- Carries a rover's battery box over its circuit board and fixes both to a body that may hold no threads. It must lift off by hand.
- Datum: middle of the board's top; y rearward, z up (mm).
- Board: 50 × 70 × 1.6, with 3.2 holes at (±21, ±31) and end notches 25.8 wide, 4.3 deep.
- Controller: top at z 16.6; lifts 6 to unplug. A USB plug, 10.6 × 8.5, enters from the rear at x 0, z 14.6.
- Radio: at (-18, -17.5), 5.2 × 16.6, up to z 45.
- Body: two slots, 26 long, y ±32.5 to ±37, z -12.6 to -4.6; the body's top falls toward the tail, so the rear slot's inner wall ends at z -5.5 and its outer wall at z -6.8. Inner walls undercut 1.9 deep, 4 high at the floor.
- Battery box: 0.1 kg, on a pad 40 × 34 centred at y 15.
- 100 N hand push, down or rearward; also lifts the 11 N rover.
- Down to -20 °C. 5 a year.

A rearward push decides the section. The front foot meets its slot wall first, so the front tongue takes 100 N × 27 mm. With its two 5 mm ribs the section is 86 mm³, which gives 31 MPa. The deck beside the radio's notch takes about the same moment on 67 mm³: 40 MPa, against about 48 MPa for sintered PA12. That nylon also stays tough in the cold, and printing needs no mould for five a year.

The deck is 49 × 70 × 2.5 mm, 23.5 mm above the board, which leaves 6.9 mm to lift the controller. Four legs take tapping screws from below.

A tongue at each end runs down through the board's notch to a 2.4 mm foot on the slot's floor. Its 1.7 mm barb catches 1.6 mm under the wall. The foot is thinner than the 3.4 mm tongue, so 2 mm of slot stays free behind it and a fingertip can spread the barb out.

A notch in the deck's edge at x -24.5 passes the radio, and a 12 × 9.5 mm window in the rear tongue passes the USB plug.

The part in CadQuery (millimetres):

```python
"""Bracket. z = 0 is the board's top."""

import cadquery as cq

BODY_TOP = 70
SLOT_DEPTH = 8
CATCH_H = 4
LEAD_IN = 0.5
EDGE_BREAK = 0.3
BOARD_T = 1.6
BOARD_Z = 73
BOARD_TOP = BOARD_Z + BOARD_T
PITCH = 2.54
SOCKET_H = 8.5
NANO_AT = (0, 2.5 * PITCH)
NANO_T = 1.6
HEADER_BAR = 2.5
USB_H = 4
RADIO_AT = (-18, -17.5)
DECK_W, DECK_L, DECK_T, DECK_R, DECK_EDGE = 49, 70, 2.5, 1.5, 1.2
LEG_W, LEG_L, LEG_H = 7, 8, 23.5  # the controller lifts 6.9 under the deck, clear of its sockets, and tilts out to the left
TONGUE_W, TONGUE_T, TONGUE_R = 25, 3.4, 1
FOOT_T = 2.4  # of each tongue under the board
BARB, BARB_W, BARB_LEAD = 1.7, 19, 3  # inside each foot, deep enough to carry the rover at any tilt; a fingertip spreads the tongue to free it
BARB_H = CATCH_H - 0.3
RIB_X, RIB_W, RIB_H, RIB_R = 9, 5, 3, 3  # under the deck and down both tongues
NOTCH_W, NOTCH_L, NOTCH_Y = 12.5, 18, RADIO_AT[1]
WINDOW_W, WINDOW_H = 12, 9.5  # for a USB mini-B plug of 10.6 x 8.5
SCREW_L = 9.5
SCREW_PILOT = 2.3
LEGS = [(i * (DECK_W - LEG_W) / 2, j * (DECK_L - LEG_L) / 2) for i in (-1, 1) for j in (-1, 1)]
TONGUES = [(0, j * (DECK_L - TONGUE_T) / 2) for j in (-1, 1)]
FEET = [(0, j * (DECK_L - FOOT_T) / 2) for j in (-1, 1)]
TONGUE_IN = DECK_L / 2 - TONGUE_T  # a tongue's inner face, from the board's middle
FOOT_IN = DECK_L / 2 - FOOT_T  # its foot's


def rounded(w, h, r, at=((0, 0),)):
    return cq.Sketch().push(list(at)).rect(w, h).reset().vertices().fillet(r).reset()


foot = BODY_TOP - SLOT_DEPTH - BOARD_TOP

deck = (
    cq.Workplane("XY", origin=(0, 0, LEG_H))
    .placeSketch(rounded(DECK_W, DECK_L, DECK_R))
    .extrude(DECK_T)
    .faces(">Z")
    .edges()
    .fillet(DECK_EDGE)
)
notch = (  # the radio stands in this notch
    cq.Workplane("XY", origin=(-DECK_W / 2, NOTCH_Y, LEG_H))
    .placeSketch(rounded(2 * NOTCH_W, NOTCH_L, TONGUE_R))
    .extrude(DECK_T)
)
bracket = deck.cut(notch)

screw = (
    cq.Workplane("XZ")
    .polyline([
        (0, 0),
        (SCREW_PILOT / 2 + LEAD_IN, 0),
        (SCREW_PILOT / 2, LEAD_IN),
        (SCREW_PILOT / 2, SCREW_L),
        (0, SCREW_L),
    ])
    .close()
    .revolve(360, (0, 0), (0, 1))
)
leg = cq.Workplane("XY").placeSketch(rounded(LEG_W, LEG_L, DECK_R)).extrude(LEG_H).cut(screw)
for x, y in LEGS:
    bracket = bracket.union(leg.translate((x, y, 0)))

tongues = (
    cq.Workplane("XY", origin=(0, 0, -BOARD_T))
    .placeSketch(rounded(TONGUE_W, TONGUE_T, TONGUE_R, TONGUES))
    .extrude(LEG_H + BOARD_T)
)
feet = (
    cq.Workplane("XY", origin=(0, 0, foot))
    .placeSketch(rounded(TONGUE_W, FOOT_T, TONGUE_R, FEET))
    .extrude(-foot - BOARD_T)
)
bracket = bracket.union(tongues).union(feet)
bracket = bracket.faces("<Z").edges().chamfer(EDGE_BREAK)

barb = (
    cq.Workplane("YZ", origin=(0, 0, foot))
    .polyline([
        (FOOT_IN + EDGE_BREAK, 0),
        (FOOT_IN + EDGE_BREAK, BARB_H),
        (FOOT_IN - BARB, BARB_H),
        (FOOT_IN - BARB, BARB_LEAD),
    ])
    .close()
    .extrude(BARB_W / 2, both=True)
)
bracket = bracket.union(barb).union(barb.mirror("XZ"))

rib = (
    cq.Workplane("YZ")
    .polyline([
        (-TONGUE_IN, 0),
        (RIB_H - TONGUE_IN, LEG_H - RIB_H),
        (TONGUE_IN - RIB_H, LEG_H - RIB_H),
        (TONGUE_IN, 0),
        (TONGUE_IN, LEG_H),
        (-TONGUE_IN, LEG_H),
    ])
    .close()
    .extrude(RIB_W / 2, both=True)
    .edges("|X")
    .edges(">>Z[1]")
    .fillet(RIB_R)
)
for k in (-1, 1):
    bracket = bracket.union(rib.translate((k * RIB_X, 0, 0)))

window = (
    cq.Workplane("XZ", origin=(NANO_AT[0], DECK_L / 2, SOCKET_H + HEADER_BAR + NANO_T + USB_H / 2))
    .placeSketch(rounded(WINDOW_W, WINDOW_H, TONGUE_R))
    .extrude(TONGUE_T)
)
result = bracket.cut(window)
```
